Please design the arm that lets our eddy-current probe follow the floor. Datum: the scanner's axis at floor level; x along the arm, z up, mm.

The arm hangs under a disc whose flat underside is at z 22. It pivots at x 32, z 16, on 6 mm sleeves that reach from y ±7 to ±15, outside a block. At x −35 sits a gimbal ring 30 square and 4 deep, with 2 mm pins along y at z 11, above a probe shoe's 38 mm rim. The shoe tilts a little both ways.

The probe must move 7 up and 7 down, and stop against the disc at both ends. A spring 5 across and 13 long when free pushes down at x 17 and should work at 8.5. When the shoe snags sideways, it sees 4.6 N. Seams 5 high pass below. Ten a year.

The arm is a fork at both ends with stops in between, a shape that sintered PA12 gives in one piece.

It is a 3 mm plate from z 10.5 to 13.5, so a 5 mm seam passes below and the spring gets its 8.5 mm above. A waist 12 mm wide joins the two forks. At the pivot, lugs 7.4 mm thick turn on the sleeves with 6.4 mm holes.

Two prongs hold the gimbal, 30.5 mm apart, which leaves 0.25 mm on each side. They are 3 mm wide and 4.5 mm high, with 2.4 mm eyes for the pins. If one prong takes the whole snag, it bends with 4.6 × 20.5 ÷ 6.75 = 14 MPa, which PA12 bears. The shoe's rim tilts until it meets them.

Sloped heels on the lugs meet the disc when the robot is lifted. Two pads near the prongs meet it when the probe is at its highest.

CAD program (CadQuery, mm):

```python
"""Probe arm. Its two prongs carry the shoe's gimbal."""

import math
import cadquery as cq

SIDES = (-1, 1)
SLEEVE_L = 8
BULGE_Z = (22, 54)
PROBE_R = 35
PROBE_PIVOT, PROBE_FORK_Y, PROBE_SWING, LUG_R = (32, 16), 7, 6, 5  # the probe's arm, from the scanner's axis: 7 up and down at the probe
PROBE_ARM_Z = (10.5, 13.5)
PROBE_STOP_X = -13
SHOE_R = (10, 19)
GIMBAL_Z = 11
GIMBAL = 24
GIMBAL_T = 3
GIMBAL_H = 4
GIMBAL_PLAY = 0.25
GIMBAL_EYE = 2.4
PROBE_SPRING_X = 17
PROBE_SPRING_D = 5
PROBE_SPRING_WIRE = 0.4


def block(x, y, z):
    """A block between two values on each axis."""
    return cq.Workplane(origin=(sum(x) / 2, sum(y) / 2, sum(z) / 2)).box(abs(x[1] - x[0]), abs(y[1] - y[0]), abs(z[1] - z[0]))


def spigot(at, outer, wire):
    """Keeps the end of a coil spring in place."""
    return cq.Workplane(origin=at).circle(outer / 2 - wire - 0.3).extrude(1.5)


(x, z), (z0, z1), wide, swing = PROBE_PIVOT, PROBE_ARM_Z, PROBE_FORK_Y + SLEEVE_L - 0.3, math.radians(PROBE_SWING)
inner, root = GIMBAL / 2 + GIMBAL_T + GIMBAL_PLAY, SHOE_R[1] + 1.5 - PROBE_R
outer, stop_top = inner + GIMBAL_T, z + (BULGE_Z[0] - z - (x - PROBE_STOP_X) * math.sin(swing)) / math.cos(swing)

half = [(root, outer), (root + 4, outer), (root + 14, 6), (PROBE_SPRING_X - 5, 6), (x - 10, wide), (x, wide)]
arm = (
    cq.Workplane("XY", origin=(0, 0, z0))
    .polyline([(u, -v) for u, v in half] + half[::-1])
    .close()
    .extrude(z1 - z0)
    .cut(block((x - LUG_R - 1, x + LUG_R + 1), (-PROBE_FORK_Y - 0.3, PROBE_FORK_Y + 0.3), (z0 - 1, z1 + 1)))
)
for s in SIDES:  # the lugs turn on 6 mm sleeves; their heels meet the disc when the robot is lifted, and the pads when the shoe is at its highest
    lug = (
        cq.Workplane("XZ", origin=(0, s * (PROBE_FORK_Y + SLEEVE_L / 2), 0))
        .polyline([(x - 10, z0), (x + 3, z0), (x + 10, z + 2), (x + 10, z + LUG_R), (x - 3, z + LUG_R), (x - 10, z1)])
        .close()
        .extrude(SLEEVE_L / 2 - 0.3, both=True)
    )
    arm = (
        arm.union(lug)
        .union(block((-PROBE_R - GIMBAL / 2, root + 4), (s * inner, s * outer), (GIMBAL_Z - GIMBAL_H / 2, z1)))
        .union(block((PROBE_STOP_X, PROBE_STOP_X + 2.5), (s * (inner - 4), s * inner), (z1, stop_top)))
    )
for (hole_x, hole_z), r in ((PROBE_PIVOT, 3.2), ((-PROBE_R, GIMBAL_Z), GIMBAL_EYE / 2)):
    arm = arm.cut(cq.Workplane("XZ", origin=(hole_x, 0, hole_z)).circle(r).extrude(outer + 1, both=True))

result = arm.union(spigot((PROBE_SPRING_X, 0, z1), PROBE_SPRING_D, PROBE_SPRING_WIRE))
```
